- A large round hub on each flank of a small toy robot. It looks like a wheel but must stay fixed and not rock; 200,000 a year.
- Datum: the drum's axis, 18 mm above the paper, and its inner rim, x outward; mm. It must clear the paper.
- Body wall: 1.4 thick, its outside about 0.5 inboard of the rim, split between two shells.
- Lower shell: slot open at the top, 7.2 wide, floor 5.95 below the axis; the upper shell's edge closes it 2.6 below the axis. It meets the drum from below, after the upper shell is closed.
- Upper shell: slot 7.1 wide and 2.2 high, from 3.1 above the axis. It is in two halves, which close from front and rear.
- White centre disc: 28.2 across, top cut off 4 above the axis, seated at x 9.5, with three 1.6 pins at (y, z) = (±8.5, -1) and (0, -10.5).
- Drops from 850 mm.

The body's shells close in two directions, so the drum gets two tongues. The halves of the upper shell close on one, and the other drops into the lower shell's slot. Both tongues are 10.4 mm wide with grooves that leave a 7 mm neck, so the wall sits in the grooves and the drum cannot pull out. Standing 9 mm apart, they limit rocking. A keel under the lower tongue bears on the wall.

The drum is 32 mm over its raised band, which leaves 2 mm to the paper. A cowl covers the top, and below it a recess takes the white disc on three holes, to be cemented.

It is ABS with a 1.2 mm wall, open toward the body. The tool parts round the tread, and all four grooves lie in line, so one forked slide from below forms them. The shape is symmetrical front to rear, so one tool serves both sides.

CAD program (build123d, mm):

```python
"""Side drum, drawn from its axis and inner rim. DRUM_X, DRUM_Z, TONGUES, TONGUE_END and TONGUE_SHOULDER count x from the robot's middle and z from the paper."""

import math
from build123d import *

BOTH = (1, -1)
DRAFT = 0.75
DOWEL_HOLE_D = 1.7
DRUM_X, DRUM_Z, DRUM_R, DRUM_TREAD, DRUM_W, DRUM_WALL = 29.6, 18, 15.7, 9.7, 12.1, 1.2
BAND_H, BAND_FROM, BAND_TO, BAND_TOP = 0.3, 2.8, 7.8, 6.3
COWL_Z, COWL_H = 4, 0.45
CENTRE_R = 14.1
CENTRE_SEAT = 9.5
CENTRE_PEGS = [(8.5, -1), (-8.5, -1), (0, -10.5)]  # y, z
TONGUES = [(12.1, 3.2, 27.55), (21.2, 2, 27.65)]  # one in the lower shell's wall and one in the upper shell's: z, thickness, x of the wall's inside
TONGUE_W, TONGUE_NECK, TONGUE_END, TONGUE_SHOULDER, TONGUE_KEEL = 10.4, 7, 25.6, 29.2, 3.1


def outline(plane, *points):
    """A flat face through points (u, v); a third number rounds that corner."""
    corners = [plane.from_local_coords(p[:2]) for p in points]
    face = Face(Wire.make_polygon(corners))
    for corner, point in zip(corners, points):
        if len(point) > 2:
            face = face.fillet_2d(point[2], [min(face.vertices(), key=lambda v: (Vector(v) - corner).length)])
    return face


def turned(plane, *points):
    """An outline turned about the plane's x axis."""
    return Solid.revolve(outline(plane, *points), 360, Axis(plane.origin, plane.x_dir))


def post(tip, root, d, draft=DRAFT):
    """A post, or the pin that forms a hole: d across at its tip, and wider toward its root."""
    way = Vector(root) - Vector(tip)
    plane = Plane(tip, z_dir=way)
    if not draft:
        return Solid.make_cylinder(d / 2, way.length, plane)
    return Solid.make_cone(d / 2, d / 2 + way.length * math.tan(math.radians(draft)), way.length, plane)


def rib(xs, ys, zs, toward, draft=DRAFT):
    """A rib or pocket: the box xs, ys, zs at its tip, which points toward "+Y" or the like, and wider at its root."""
    k, spans = "XYZ".index(toward[1]), [sorted(xs), sorted(ys), sorted(zs)]
    way = [0, 0, 0]
    way[k] = -1 if toward[0] == "+" else 1
    tip = [sum(span) / 2 for span in spans]
    tip[k] = spans[k][way[k] < 0]
    w, h, length = (spans[(k + i) % 3][1] - spans[(k + i) % 3][0] for i in (1, 2, 0))
    more = length * math.tan(math.radians(draft))
    across = Vector([(0, 1, 0), (0, 0, 1), (1, 0, 0)][k])
    plane = Plane(tip, x_dir=across, z_dir=across.cross(Vector(way)))
    return Solid.make_wedge(w, length, h, -more, -more, w + more, h + more, Plane(plane.from_local_coords((-w / 2, 0, -h / 2)), across, plane.z_dir))


def drum_dome(grow=0.0):
    """The drum's smooth form, from its inner rim outward along x."""
    r = DRUM_R + grow
    return turned(Plane.XZ, (-1 - grow, 0), (-1 - grow, r), (BAND_FROM + 1, r), (DRUM_TREAD + 0.3 + grow, r - 0.1, max(1 + grow, 0.4)), (DRUM_W - 0.4 + grow, 11.5 + grow / 2, 9 + grow), (DRUM_W + grow, 0))


def centre_outline(x, grow=0.0):
    """The white centre: a round with its top cut off under the cowl."""
    with BuildSketch(Plane.YZ.offset(x), mode=Mode.PRIVATE) as shape:
        Circle(CENTRE_R + grow)
        with Locations((0, COWL_Z + grow + 10)):
            Rectangle(40, 20, mode=Mode.SUBTRACT)
        fillet(shape.vertices().group_by(Axis.Y)[-1], 0.8 + max(grow, 0))
    return shape.sketch


def tongue_grooves(start):
    """From z = start up through both tongues: as wide as the wall in each, with a lead-in below."""
    (low, low_t, low_x), (high, high_t, high_x) = [(z - DRUM_Z, t, x - DRUM_X) for z, t, x in TONGUES]
    shoulder, top = TONGUE_SHOULDER - DRUM_X, high + high_t + 0.5
    side = [(low_x - 0.4, start), (low_x - 0.4, low - 0.2), (low_x, low + 0.6), (low_x, low + low_t + 0.5), (high_x, high - 0.5), (high_x, top),
            (shoulder, top), (shoulder, low + 0.6), (shoulder + 0.3, low - 0.2), (shoulder + 0.3, start)]
    return [Solid.extrude(outline(Plane.XZ.offset(-hand * TONGUE_NECK / 2), *side), (0, hand * (TONGUE_W - TONGUE_NECK + 2) / 2, 0)) for hand in BOTH]


low, ridge, floor = TONGUES[0][0] - DRUM_Z, DRUM_R + BAND_H, CENTRE_SEAT - DRUM_WALL
with BuildPart() as drum:
    add(drum_dome())
    with BuildPart():  # the cowl over the top, which runs down the tread as a narrow band
        add(turned(Plane.XZ, (-2, 0), (-2, ridge - 0.08), (BAND_FROM + 1, ridge), (DRUM_TREAD + 0.6, ridge - 0.1, 1.2), (DRUM_W - 0.4 + COWL_H, 11.6, 9), (DRUM_W + COWL_H, 0)))
        with BuildPart(mode=Mode.INTERSECT):
            extrude(outline(Plane.XZ, (BAND_FROM, -20), (BAND_TO, -20), (BAND_TO, BAND_TOP), (DRUM_W + 2, 20), (-3, 20), (BAND_FROM, BAND_TOP)), 20, both=True)
            add(post((15, 0, 0), (CENTRE_SEAT, 0, 0), 2 * CENTRE_R - 0.6, 3) & rib((0, 16), (-20, 20), (COWL_Z + 0.15, 20), "+X", 0))
    with BuildPart(mode=Mode.SUBTRACT):  # the room inside
        add(turned(Plane.XZ, (-3, 0), (-3, DRUM_R - DRUM_WALL + 0.1), (DRUM_TREAD - 0.7, DRUM_R - DRUM_WALL - 0.1, 0.4), (DRUM_W - 1.5, 10.9, 6), (DRUM_W - 1.1, 0)))
        with Locations((CENTRE_SEAT - DRUM_WALL, 0, COWL_Z + DRUM_WALL + 0.1)):
            Box(10, 40, 40, align=(Align.MIN, Align.CENTER, Align.MAX), mode=Mode.SUBTRACT)
    split(bisect_by=Plane.YZ)
    extrude(centre_outline(CENTRE_SEAT, 0.1), 4, dir=(1, 0, 0), mode=Mode.SUBTRACT)
    add([post((CENTRE_SEAT - 2, y, z), (CENTRE_SEAT + 1, y, z), DOWEL_HOLE_D, 0) for y, z in CENTRE_PEGS], mode=Mode.SUBTRACT)
    # two grooved tongues: the upper shell's halves close on the upper one, and the lower one drops into the lower shell's wall, on which its keel bears
    add([rib((TONGUE_END - DRUM_X, floor), (-TONGUE_W / 2, TONGUE_W / 2), (z - DRUM_Z, z + t - DRUM_Z), "-X", 0.5) for z, t, _ in TONGUES])
    add(rib((TONGUE_SHOULDER - DRUM_X - 0.1, floor), (-0.7, 0.7), (low - TONGUE_KEEL, low + 1), "-X", 0.5))
    add(tongue_grooves(low - 1), mode=Mode.SUBTRACT)

result = drum.part
```
